- Heats six 22.5 x 75.5 mm glass vials to 200 °C inside a lagged, shaken oven.
- Datum: centre of the vial pattern; z up from the tops of the lower spacers, on which it stands.
- Vials: three by two at 26 mm pitch, set by the lid above. Their feet stand at z = 14.
- Lower M4 screws at x = ±32, y = 0, reaching 7 mm in.
- Upper spacers stand at z = 74. Their M4 screws are at x = ±13, y = 0, reaching 9 mm in.
- The block and at least 5 mm of felt fit within x = ±48.5, y = -34.5 to 40.5.
- Cartridge heater 6.45 x 50 mm, 80 W; fuse and sensor 4.1 x 20 mm. All leads leave at the rear.
- 300 a year.

Even heat across six vials asks for aluminium. All features are holes, so a length of 6061 bar is sawn, milled to size, drilled and tapped. The pockets' floors are milled flat: a common drill's point is 7 mm long here, and would break into the cartridge's hole, which lies only 3.75 mm below them.

The block is 79 x 61 x 74 mm. The pockets are 23.2 mm wide and 60 deep, leaving 2.8 mm webs and 1.9 mm walls at the front and sides. Little metal means quick heating: about 0.55 kg × 900 × 175 K = 87 kJ, or some 20 minutes at 80 W when empty.

The 14 mm floor holds the cartridge at x = 0, under the middle vials, with fuse and sensor 14 mm to either side. All three enter from the rear.

The upper screws each sit between four pockets, where the webs are thickest. The lower ones come within a millimetre of a pocket in plan, so their threads stay inside the floor.

CAD program (OpenSCAD, mm):

```openscad
/*
Heater block. Lagged all round; it stands on PEEK spacers and carries the lid on two more, with thin stainless screws. The brief's datum lies at (0, -70.5, -132) here.
*/

$fn = 96;
eps = 0.01;

UP = [0, 0, 0];
DOWN = [180, 0, 0];
REAR = [-90, 0, 0];
VIAL_POCKET = 23.2;
VIAL_H = 75.5;
OVEN_Z = [-145, -49];
SHAKER_T = 6;
LID_T = 7;
LAGGING = 7;
LID_SPIGOT = 2;
OVEN_GRID = [26, 26, 3, 2, 0, -70.5];  // pitch x, y; count x, y; centre x, y
OVEN_TIES_X = [-32, 32];
LID_TIES_X = [-13, 13];
OVEN_BLOCK = [39.5, -97, -36];  // half width, front, rear
OVEN_FLOOR = OVEN_Z[1] + LID_T - 0.5 - VIAL_H;  // the vials' caps lie 0.5 under the lid's top

function grid(dx, dy, nx = 2, ny = 2, x = 0, y = 0) =
    [for (i = [0 : nx - 1], j = [0 : ny - 1])
        [x + (i - (nx - 1) / 2) * dx, y + (j - (ny - 1) / 2) * dy]];

// M4 screws
SCREW_M = 4;
PITCH = 0.7;
OVEN_SCREW_L = 20;
OVEN_SCREW_GRIP = SHAKER_T + LAGGING;
LID_SCREW_L = 25;
LID_SCREW_GRIP = LID_T + LID_SPIGOT + LAGGING;

// Holes that open toward way; the profile is [diameter, depth] from the mouth inward.
module bore(way, spots, profile) {
    points = concat(
        [[0, eps], [profile[0][0] / 2, eps]],
        [for (p = profile) [p[0] / 2, -p[1]]],
        [[0, -profile[len(profile) - 1][1]]]
    );
    for (spot = spots)
        translate(spot)
            rotate(way)
                rotate_extrude()
                    polygon(points);
}

module drill(way, spots, d, depth, lead_in = 0) {
    bore(way, spots, concat(
        lead_in > 0 ? [[d + 2 * lead_in, 0], [d, lead_in]] : [[d, 0]],
        [[d, depth]]
    ));
}

module tap(way, spots, m, depth, pitch = PITCH) {
    bore(way, spots, [[m, 0], [m, depth], [m - pitch, depth], [m - pitch, depth + 2 * pitch]]);
}

module tap_holes(way, spots, length, grip) {
    tap(way, spots, SCREW_M, ceil(length - grip + 1.5 * PITCH));
}

half = OVEN_BLOCK[0];
front = OVEN_BLOCK[1];
rear = OVEN_BLOCK[2];
low = OVEN_Z[0] + OVEN_SCREW_GRIP;
top = OVEN_Z[1] + LID_T - LID_SCREW_GRIP;
HEATER_HOLES = [for (x = [0, 14, -14]) [x, rear, (low + OVEN_FLOOR) / 2]];  // cartridge, thermal fuse, sensor

difference() {
    translate([-half, front, low])
        cube([2 * half, rear - front, top - low]);

    drill(UP,
          [for (p = grid(OVEN_GRID[0], OVEN_GRID[1], OVEN_GRID[2], OVEN_GRID[3], OVEN_GRID[4], OVEN_GRID[5]))
              [p[0], p[1], top]],
          VIAL_POCKET, top - OVEN_FLOOR, 0.5);
    drill(REAR, [HEATER_HOLES[0]], 6.5, 52);
    drill(REAR, [HEATER_HOLES[1], HEATER_HOLES[2]], 4.2, 21);
    tap_holes(DOWN, [for (x = OVEN_TIES_X) [x, OVEN_GRID[5], low]], OVEN_SCREW_L, OVEN_SCREW_GRIP);
    tap_holes(UP, [for (x = LID_TIES_X) [x, OVEN_GRID[5], top]], LID_SCREW_L, LID_SCREW_GRIP);
}
```
